With its bottle empty, a bottle-top burette has its centre of mass an estimated 250 mm above the bench, yet it must not fall over at a tilt of 10°; this part gives the bottle a wider stance. The bottle is 101 mm across, has a bottom corner rounded by 10 mm, stands on the bench on a flat foot of 40.5 mm radius, and is put in and lifted out by hand. From its axis at bench level, x to the right and y to the back, a base plate offers a rim from 75.6 to 78.4 mm radius, 9 mm high, and its arm, 3 mm thick, leaves that rim where x is over 8 mm and y is 24 to 80 mm; along the arm's back edge, from x = 31 mm to the right, stands a rib 17 mm high, with its front face at y = 77 mm and a foot that slopes out to y = 75 mm; a flask in front limits the radius to 95 mm, drips of ethanol, dilute acid and alkali occur, and 2,000 parts are made a year.

On its own foot the bottle tips at atan(40.5 / 250) = 9°, just too soon. An outer radius of 82.5 mm moves the tipping edge out to 18°, provided the grip on the bottle holds; that is to be tested.

The ring is moulded in a firm TPE, because the same piece must stand stiffly and give way to the bottle. Eight fins bridge the 24 mm between ring and glass. They are swept sideways and about 42 mm long, so they bend; a radial fin would be squeezed endwise. Their tips reach 1 mm inside the bottle's radius at the top, and slightly more below, so they press on it all round.

A groove from below leaves walls of 2 to 2.5 mm in place of a solid 8 mm. It also takes the plate's rim: its inner wall has a radius of 76.2 mm, so the rim squeezes it by 0.6 mm. A notch 3 mm high lets the arm out, but not the foot of the arm's rib: at x = 31 mm that comes within 81.2 mm of the axis, which would be about 1 mm into the outer wall. So the notch is 5 mm high where x is 30 to 36 mm; above that the rib stands just clear of the wall.

The part in build123d (millimetres):

```python
"""Bottle ring."""

from math import cos, hypot, radians, sin, tan
from build123d import *

RING_R, RING_IN, RING_H = 82.5, 74.5, 32
GROOVE_IN, GROOVE_OUT, GROOVE_H = 76.2, 80, 27
FINS, FIN_T, FIN_H, FIN_START, FIN_SWEEP, FIN_GRIP = 8, 2.6, 38, 17, 33, 1  # in 72 Shore D each fin bends aside with 2.7 N
PLATE_T = 3
ARM_NOTCH = [(0, 23), (90, 23), (90, 90), (0, 90)]
RIB_NOTCH, RIB_NOTCH_H = [(30, 60), (36, 60), (36, 90), (30, 90)], 5  # higher, for the foot of the arm's rib
BOTTLE_R = 50.5


def outline(points, plane=Plane.XY):
    """A polygon; a third number rounds that corner."""
    with BuildSketch(plane) as sketch:
        Polygon(*[p[:2] for p in points], align=None)
        for x, y, radius in (p for p in points if len(p) == 3):
            fillet(sketch.vertices().sort_by_distance((x, y, 0))[0], radius)
    return sketch.sketch


def revolved(profile):
    """A profile of (radius, height) turned about z."""
    with BuildPart() as body:
        revolve(outline(profile, Plane.XZ), Axis.Z)
    return body.part


def rod(d, start, end, at=(0, 0), draft=0.0):
    """An upright round; with draft it narrows from start to end."""
    r = d / 2
    return Pos(*at) * revolved([(0, start), (r, start), (r - abs(end - start) * tan(radians(draft)), end), (0, end)])


def polar(r, angle):
    return r * cos(radians(angle)), r * sin(radians(angle))


tip_r = BOTTLE_R - FIN_GRIP + FIN_T / 2
with BuildPart() as room:  # between eight swept fins, which spring aside for the bottle
    add(rod(2 * RING_IN, FIN_H, 0, draft=0.6))
    with BuildSketch(Plane.XY.offset(FIN_H)):
        with BuildLine(mode=Mode.PRIVATE) as spine:
            ThreePointArc(polar(RING_IN + 2, 0), polar(61, -FIN_SWEEP / 3.4), polar(tip_r, -FIN_SWEEP))
        with PolarLocations(0, FINS, FIN_START):
            SlotArc(spine.edge(), FIN_T)
    extrude(amount=-FIN_H, taper=-0.6, mode=Mode.SUBTRACT)
    upright = room.edges().filter_by_position(Axis.Z, 1, FIN_H - 1)
    fillet([e for e in upright if hypot(e.center().X, e.center().Y) > RING_IN - 1 and abs(e.center().Y) > 0.01], 3.5)
with BuildPart() as ring:
    add(revolved([(0, 0), (RING_R, 0), (RING_R - 1.5, RING_H, 2.5), (RING_IN - 4, RING_H + 0.5), (BOTTLE_R - 3, FIN_H), (0, FIN_H)]))
    add(room.part, mode=Mode.SUBTRACT)
    fillet(ring.edges(Select.NEW).filter_by_position(Axis.Z, RING_H - 1, FIN_H + 1), 1)
    add(revolved([(GROOVE_IN, 0), (GROOVE_OUT, 0), (GROOVE_OUT - 1, GROOVE_H), (GROOVE_IN + 0.4, GROOVE_H)]), mode=Mode.SUBTRACT)
    for notch, height in ((ARM_NOTCH, PLATE_T), (RIB_NOTCH, RIB_NOTCH_H)):  # the arm and its rib's foot pass under the outer wall
        with BuildSketch():
            add(outline(notch))
            Circle(GROOVE_IN + 1, mode=Mode.SUBTRACT)
        extrude(amount=height, mode=Mode.SUBTRACT)

result = ring.part
```
